- Closes the back of an overload relay and hangs the relay, 345 g, on its contactor.
- Datum: x from the middle, z up from the foot, y from the housing joint toward the contactor.
- Housing: 54.4 wide, 103.2 high. Ledges for catches at x ±23.7, z 99.9 and x ±23.2, z 66, both at y -9.1; also x ±23.7, z 3.1, y -13.1.
- Contactor face at y 4. It takes a fork 8.5 mm long at x -21, z 89, and two latches 5.5 mm long at x 2.5 and 14.15, z 100.75.
- A shroud round the blades, 78 mm wide, stands at y 4.1 to 25.5, z 40.2 to 71.3.
- Three live copper stubs, the ends of the line straps, 2.5 x 9 mm, pass through at x -13.35, 4.45, 22.25, z 47.3. Their shoulders, at y 2.45, bring the pull of the contactor blades.
- Dial and selector journals, 6.2 and 5 mm, at x -13.3 and 0, y -5.3; their spring washers rest at z 98.4.
- Pivot pins end at y 1.8: 2 mm at x -16.35, z 84.5; 1.2 mm at x 13.5, z 80.
- A calibrating slot at x -16.5, z 94.2 must stay reachable.
- Housing partitions, 1.3 mm thick at x ±8.9, reach to y 2.35 from z 29.65 to 58.7.
- Parts to be backed, by the y of their rear faces: release lever, y -1 at x -11.5, z 78; button cam, y -2.5 at x 22.6, z 91.2; return spring, y -2 at x -6.3, z 91.5; stem of the test pin, y -7.5 at x 5.9, z 97.5.
- 100,000 a year.

Closing the case, holding the mechanism and hanging on the contactor all happen at this face, so one PA6-GF30 V0 moulding does all three. The glass keeps hooks and shelf stiff.

Six arms snap into the housing, 11.6 mm from root to barb. Each bends 0.45 mm, so the strain is 1.5 x 1.15 x 0.45 / 11.6² = 0.6%, which the filled plastic bears.

Collars guide each copper stub over 4.2 mm with about 0.1 mm play. The stub's shoulder meets the inner face, so a pull on the blade ends in the lid and not in the heater.

The shelf under dial and selector has open-mouthed bearings, because the lid goes on after both are in place. A ramp on its edge lifts the wave washers. Sockets take the ends of the pivot pins, and a 3.5 mm hole gives access for calibrating.

Outside stand the fork, with a 4.3 mm gap, a lug and a hook.

CAD program (CadQuery, mm):

```python
"""Lid. Here y is 24.5 more than in the brief: the housing joint lies at SEAM."""

from math import radians, tan
import cadquery as cq

DRAFT = 0.5
PLAY = 0.15
SIDES = (-1, 1)
HALF = 27.2
TOP = 103
WALL = 1.5
INNER = 25.6
BACK = 28.5
SEAM = 24.5
LID_IN = BACK - WALL
RIB_END = SEAM - WALL
CEILING = 101
CATCH_X, CATCH_TOP, CATCH_LOW, CATCH_REACH = 23.7, 99.9, 3.1, 11.6
CATCHES = [(CATCH_X, CATCH_TOP, LID_IN), (23.2, 66, LID_IN), (CATCH_X, CATCH_LOW, RIB_END)]
LID_FOOT, TONGUE_HALF = 28, 2.4
FORK_X, FORK_HALF, EAR_Y, EAR_Z = -21, 5.3, (31.3, 33), (87, 88.6)
LUG_Z, LUG_EYE, HOOK_GAP = (99.5, 102), ((-0.7, 2.4), (29.5, 32.8)), ((11.5, 13.9), 32.5)
PITCH = 17.8
POLES = (-PITCH, 0, PITCH)
PARTITIONS = (-PITCH / 2, PITCH / 2)
LINE_X = (3.2, 5.7)
RUN_Y = 30.2
TAB_Z = (42.8, 51.8)
DIAL = (-13.3, 19.2)
DIAL_D = 13.4
DIAL_JOURNAL = 6.2
CAM_LOW = 1.2
MODE, MODE_D, MODE_JOURNAL = (0, 19.2), 9, 5
TEST, TEST_D = (6.4, 15.5), 3
SHELF = 98.4
BUTTON_STOP = 92
TOE_X = (21.3, 23.9)
MID, LEVER_HALF, PIN_D = 20.5, 3, 2
SLIP = 0.05
ROCKER_PIN_D = 1.2
LINK_PIVOT, HINGE, ROCKER_PIVOT = (-16.35, 84.5), (-17.8, 77), (13.5, 80)
PINS = {LINK_PIVOT: PIN_D, ROCKER_PIVOT: ROCKER_PIN_D}  # diameter
ECCENTRIC_D, THROW = 4, 0.7
ECCENTRIC = (DIAL[0] - CAM_LOW - ECCENTRIC_D / 2, 93.5 + THROW)
RETURN_SEAT = 92.5
RETURN_PIP_X = 11.5


def about(middle, half):
    return middle - half, middle + half


def facing(x, z, ys):
    """A workplane at ys[0] that looks towards ys[1]."""
    return cq.Workplane(cq.Plane((x, ys[0], z), (1, 0, 0), (0, ys[1] - ys[0], 0)))


def draw(profile, ys):
    """Extrudes a profile from ys[0] to ys[1]; what is deeper than 3 mm gets the draft."""
    depth = abs(ys[1] - ys[0])
    return profile.extrude(depth, taper=DRAFT if depth > 3.01 else 0)


def block(xs, ys, zs, row=(0,)):
    """A block, repeated along x."""
    plane = facing(sum(xs) / 2, sum(zs) / 2, ys)
    return draw(plane.pushPoints([(x, 0) for x in row]).rect(xs[1] - xs[0], zs[1] - zs[0]), ys)


def pair(xs, ys, zs):
    """A block and its mirror image."""
    return block(xs, ys, zs, (0, -sum(xs)))


def peg(centre, d, ys):
    return draw(facing(*centre, ys).circle(d / 2), ys)


def upright(points, zs):
    """Extrudes an (x, y) outline along z."""
    return cq.Workplane("XY", origin=(0, 0, zs[0])).polyline(points).close().extrude(zs[1] - zs[0])


def round_stubs(gap, ys):
    """A block round the end of each line strap."""
    return block((LINE_X[0] - gap, LINE_X[1] + gap), ys, (TAB_Z[0] - gap, TAB_Z[1] + gap), POLES)


def snap_arms(x, root, z):
    """Two barbed arms on a lid."""
    barb = -CATCH_REACH
    arm = (
        upright([(-0.8, 0), (0.35, 0), (0.5, barb), (1.05, barb), (1, barb - 0.4), (0.3, barb - 2), (-0.4, barb - 2)], about(0, 2))
        .intersect(block(about(0, 2), (0, barb - 2), about(0, 1)))
        .translate((x, root, z))
    )
    return arm.union(arm.mirror("YZ"))


def contactor_hooks():
    """Fork, lug and hook that hang the relay on its contactor, and two braces over the shroud."""
    hooks = (
        block(about(FORK_X, FORK_HALF), (BACK, 37), (86.5, 91.5))
        .cut(block(about(FORK_X, 4), (37, BACK), (89, 92)))
        .cut(cq.Workplane("XY", origin=(FORK_X, 37, 86)).slot2D(12.4, 4.3, 90).extrude(4))
        .union(block(about(0, 0.9), EAR_Y, EAR_Z, about(FORK_X, FORK_HALF)))
    )
    for side in SIDES:
        hooks = hooks.union(upright([(side * u, y) for u, y in ((5.5, BACK), (12, BACK), (8.2, 33), (8.1, 35), (5.6, 35))], (71.5, 73.5)))
    (left, right), (low, high) = LUG_EYE
    lug = upright([(-3, BACK), (8, BACK), (7.9, 33.2), (7, 34), (-2, 34), (-2.9, 33.2)], LUG_Z).cut(
        upright([(left, low), (right, low), (right, high), (left, high)], LUG_Z)
    )
    (tip, stem), bow = HOOK_GAP
    hook = upright([(stem, BACK), (16.8, BACK), (16.7, 34), (12.5, 34), (tip, 33), (tip, 31.2), (12.8, 31.2), (12.8, bow), (stem, bow)], LUG_Z)
    return hooks.union(lug).union(hook).union(block((16, 18.3), (BACK, 33.3), (97.5, 100)))


lid = (
    block(about(0, HALF), (SEAM, BACK), (LID_FOOT, TOP + 0.2))
    .cut(block(about(0, INNER), (SEAM, LID_IN), (LID_FOOT + WALL, CEILING + 0.1)))
    .union(block(about(MODE[0], TONGUE_HALF), (SEAM, 23.2), (CEILING + 0.1, TOP + 0.2)))
)
for centre, d in ((DIAL, DIAL_D), (MODE, MODE_D)):
    lid = lid.cut(cq.Workplane("XY", origin=(*centre, CEILING)).circle(d / 2 + PLAY).extrude(TOP + 1 - CEILING))
for xs in ((-17, -15), (9.2, 11.6)):
    lid = lid.cut(block(xs, (BACK, 27.3), (102, 104)))
lid = (
    lid.union(contactor_hooks())
    .union(block(about(0, INNER - PLAY), (RIB_END, SEAM), (1.75, LID_FOOT + WALL)))  # its foot lies inside the housing
    .cut(pair((CATCH_X + 0.35, INNER), (RIB_END, SEAM), (0, CATCH_LOW)))
)
for x, z, root in CATCHES:
    lid = lid.union(snap_arms(x, root, z))
    lid = lid.cut(pair((x + 0.35, INNER), (root, root + WALL), about(z, 1)))  # a window behind each barb, through which the tool forms it
lid = lid.union(round_stubs(1.1, (BACK, RUN_Y + 1)))  # collars that hold the line straps
lid = lid.cut(round_stubs(0.12, (RUN_Y + 1, LID_IN)))

# inside: ribs astride the partitions, sockets and the shelf that carries dial and mode selector
for x in PARTITIONS:
    lid = lid.union(pair((0.8, 1.9), (LID_IN, SEAM), (LID_FOOT + 1, TAB_Z[1])).translate((x, 0, 0)))
behind = MID + LEVER_HALF + PLAY
for pivot, d in PINS.items():
    lead_in = cq.Solid.makeCone(0.8 * d, 0.48 * d, 0.8, cq.Vector(pivot[0], behind, pivot[1]), cq.Vector(0, 1, 0))
    lid = (
        lid.union(peg(pivot, 4.2, (LID_IN, behind)))
        .cut(peg(pivot, d + SLIP, (behind, behind + 3)))
        .cut(cq.Workplane(obj=lead_in))
    )
lid = (
    lid.union(block((-14, -9), (LID_IN, behind), about(HINGE[1] + 1, 0.7)))
    .union(block(about(sum(TOE_X) / 2, 0.8), (LID_IN, MID + 1.5 + PLAY), (BUTTON_STOP - 1.6, BUTTON_STOP - 0.1)))
    .union(block(about(HINGE[0] + RETURN_PIP_X, 1.5), (LID_IN, MID + 2.2), (RETURN_SEAT - 1.8, RETURN_SEAT - 0.3)))
    .union(block((-20, 4.2), (LID_IN, 14), (SHELF - 1.8, SHELF + 0.05)))
)
ramp = cq.Workplane("YZ", origin=(-21, 0, 0)).polyline([(14, SHELF - 0.7), (14, SHELF), (16, SHELF)]).close().extrude(26)
lid = lid.cut(ramp)  # a ramp lifts the wave washers
lid = lid.union(
    block((4, TEST[0] + 0.8), (LID_IN, TEST[1] + TEST_D / 2 + PLAY), (SHELF - 1.8, SHELF + 0.05))
)  # keeps the test pin upright
for centre, d in ((DIAL, DIAL_JOURNAL), (MODE, MODE_JOURNAL)):
    mouth = d / 2 + 0.2
    throat = mouth - 6 / tan(radians(89.05))
    lid = lid.cut(
        cq.Workplane("XY", origin=(*centre, SHELF - 2))
        .circle(d / 2 + 0.1)
        .extrude(2.5)
        .polyline([(-mouth, -6), (mouth, -6), (throat, 0), (-throat, 0)])
        .close()
        .extrude(2.5)
    )
lid = lid.union(block(about(DIAL[0], 0.8), (LID_IN, 25.6), (SHELF - 1, 99.8)))  # stop of the dial
lid = lid.cut(peg(ECCENTRIC, 3.5, (LID_IN, BACK)))  # for calibrating

result = lid
```
